Two 6008 ball bearings carry a small gear shaft. Their inner rings are pressed on a Ø40 seat, and their outer rings sit against shoulders in a sleeve. The facing sides of the two bearings are 26 mm apart.

A lock nut clamps the inner rings along the shaft; allow for 20 kN. Without something between the rings, that force would go through the balls. Your part takes it instead. It has to slide over the ground seat by hand, turns with the shaft at 172 rpm, and may touch only the inner rings, which are about Ø49 outside. The bearings are sealed and greased, so the space is dry. We build 600 a year.

The part is a plain tube under pressure, so mild steel S235 is enough. It is turned from tube, parted off and faced. The two faces matter most: they must be parallel, and 26 mm apart to match the shoulders in the sleeve, or the nut would load the balls after all.

The 40.2 bore slides over the Ø40 seat without marking it. The outside is Ø47, which stays on the inner rings and clear of the seals. Both outer edges have a 0.5 mm chamfer, so each face is a ring from 40.2 to 46. The bearings' inner rings are rounded by about 1 mm at the bore, so they touch it only from 42 to 46: 276 mm². At 20 kN that is 72 MPa, far below the steel's yield.

CAD program (CadQuery, mm):

```python
"""Pinion spacer. Between the inner rings, so that neither the press nor the nut loads the balls."""

import cadquery as cq

PINION_BEARINGS = (3, 44)

length = PINION_BEARINGS[1] - PINION_BEARINGS[0] - 15
lead = 0.5

spacer = (
    cq.Workplane("XY")
    .circle(47 / 2)
    .extrude(length)
    .faces("<Z or >Z")
    .edges()
    .chamfer(lead)
    .cut(cq.Workplane("XY").circle(40.2 / 2).extrude(length))
)

result = spacer
```
